- Closes the rear end of a plasma tube under vacuum and lets air in. 300 a year.
- Datum: the aluminium block it is screwed to; distances run forward from that face, on the tube's axis.
- Block: recess 20 × 2.5; three M4 screws at radius 18 (30°, 150°, 270°) reach 6 in.
- Quartz tube: 30 outside, ends at 20, needs 0.5 end play; sealed by an O-ring 30 × 2.5.
- A liner inside the tube: shoulder at 19.5, stub M10 × 0.75 × 4 toward the block, bore 6. Air must enter behind the stub.
- Gas port: stainless tube 19.5/17.5, pointing up at 20, its end 20.5 above the axis; a permanent vacuum joint.
- Earth post: M3 stud 6 long, at 16.5, on the left, 4° below level, seated 22 from the axis.
- Room: three spacers, 9.5 diameter, at radius 28 at the screws' angles. A coil end at up to 1 kV stands at 34.7; keep 3 away.
- Leakage under 1e-8 mbar l/s.

A permanent vacuum joint to a stainless tube asks for a weld, so the cap is 304L, turned and then milled. The spacers leave a radius of 23.2 mm and the coil a length of 31.7; the cap takes 46 mm diameter and 31 mm.

The tube's socket is 30.4 mm, with a groove 33.9 × 3.3 that squeezes the O-ring by 22%. A flat is milled 18.5 mm above the axis. On it stands a lip with the port's own 19.5 and 17.5 mm diameters, so the butt weld joins two equal walls of 1 mm.

Only about 2 mm of metal lies between the lip's floor, 19 mm above the axis, and the seal groove. Welding would pull the groove out of round, so the socket is finished afterwards.

Air drops from the port through a 2.5 mm hole into a chamber behind the liner's thread, and goes on through the liner. The M4 and M3 holes are blind, so no screw opens into the vacuum. A 19.9 mm pilot centres the cap on the block.

The model, in OpenSCAD:

```openscad
// Rear cap. z runs back from its open front end to the block's face at z = 31; y points up, x to the left.
// Names in _Y, and REAR_FLOOR, count back from a zero 75 in front of the block.

$fn = 96;
eps = 0.01;

PORT_Y = 55;  // gas port's axis
BLOCK_Y = 75;  // front of the mounting block
EDGE = 0.4;
PITCH = [[3, 0.5], [4, 0.7]];  // thread diameter, pitch
TAP_ROOM = 3;  // pitches of drilled hole under a blind thread
SOURCE_THREAD = 8;
M3_THREAD = 7;
KF16_NECK = 19.5;
TUBE_Y = 7;
TUBE_L = 48;
SOCKET_D = 30.4;
TUBE_PLAY = 0.5;  // the tube floats in its O-rings, with this play at each end
GROOVE_D = 33.9;
GROOVE_W = 3.3;
GROOVE_LAND = 2.5;  // land: from the socket's floor
REAR_FLOOR = TUBE_Y + TUBE_L + TUBE_PLAY;
LINER_THREAD = 10;
LINER_CORE = 9.3;
CAP_D = 46;  // rear cap
CAP_Y = 44;
CAP_THREAD = 5.5;  // depths behind the socket's floor
CAP_ROOM = 8.5;
CAP_SCREW_R = 18;
CAP_L = BLOCK_Y - CAP_Y;
CAP_FLOOR = REAR_FLOOR - CAP_Y;
PILOT_D = 20;
PILOT_L = 2;
// heights over the axis: the gas port is butt-welded to a lip on the cap's flat
PORT_FLAT = 18.5;
LIP_FLOOR = 19;
LIP_TOP = 20.5;
LIP_BORE = KF16_NECK - 2;
GAS_HOLE = 2.5;
GAS_HOLE_Y = 62.2;
ROD_FIRST = 30;
EARTH_Y = 58.5;  // the earth post
EARTH_DROP = 4;  // degrees under the level of the axis
EARTH_SEAT = 22;
SPOT_FACE = 10;

// A blind thread from z = 0 downward, over its deeper tap drill.
module tapped_hole(d, deep) {
    pitch = lookup(d, PITCH);
    r = (d - pitch) / 2;
    drilled = deep + TAP_ROOM * pitch;
    rotate_extrude()
        polygon([
            [0, eps], [d / 2, eps], [d / 2, -deep], [r, -deep],
            [r, -drilled], [0, -drilled - 0.6 * r]
        ]);
}

// The outline of a socket for the quartz tube, from its lead-in past the O-ring groove to the liner's thread in its floor.
function tube_socket(floor_z) =
    let (
        r = SOCKET_D / 2,
        near = floor_z - GROOVE_LAND - GROOVE_W,
        far = floor_z - GROOVE_LAND
    )
    [
        [r + 0.5, 0], [r, 1], [r, near], [GROOVE_D / 2, near],
        [GROOVE_D / 2, far], [r, far], [r, floor_z], [LINER_THREAD / 2, floor_z]
    ];

r = CAP_D / 2;
end = CAP_L + PILOT_L;
pilot = PILOT_D / 2 - 0.05;
tapped = CAP_FLOOR + CAP_THREAD;
room = CAP_FLOOR + CAP_ROOM;
core = LINER_CORE / 2;

module turned_body() {
    rotate_extrude()
        polygon(concat(tube_socket(CAP_FLOOR), [
            [LINER_THREAD / 2, tapped], [core, tapped], [core, room], [0, room],
            [0, end], [pilot - EDGE, end], [pilot, end - EDGE], [pilot, CAP_L],
            [r - EDGE, CAP_L], [r, CAP_L - EDGE], [r, EDGE], [r - EDGE, 0]
        ]));
}

difference() {
    union() {
        difference() {
            turned_body();
            translate([-CAP_D, PORT_FLAT, -1])
                cube([2 * CAP_D, CAP_D, end + 2]);
        }
        // weld lip of the gas port
        translate([0, PORT_FLAT - eps, PORT_Y - CAP_Y])
            rotate([-90, 0, 0])
                cylinder(d = KF16_NECK, h = LIP_TOP - PORT_FLAT + eps);
    }

    translate([0, LIP_FLOOR, PORT_Y - CAP_Y])
        rotate([-90, 0, 0])
            cylinder(d = LIP_BORE, h = r);

    // the way in for the air
    translate([0, 0, GAS_HOLE_Y - CAP_Y])
        rotate([-90, 0, 0])
            cylinder(d = GAS_HOLE, h = r);

    // spot face and thread of the earth post
    rotate([0, 0, -EARTH_DROP])
        translate([EARTH_SEAT, 0, EARTH_Y - CAP_Y])
            rotate([0, 90, 0]) {
                cylinder(d = SPOT_FACE, h = r);
                tapped_hole(3, M3_THREAD);
            }

    for (k = [0:2])
        rotate([0, 0, ROD_FIRST + 120 * k])
            translate([CAP_SCREW_R, 0, CAP_L])
                tapped_hole(4, SOURCE_THREAD);
}
```
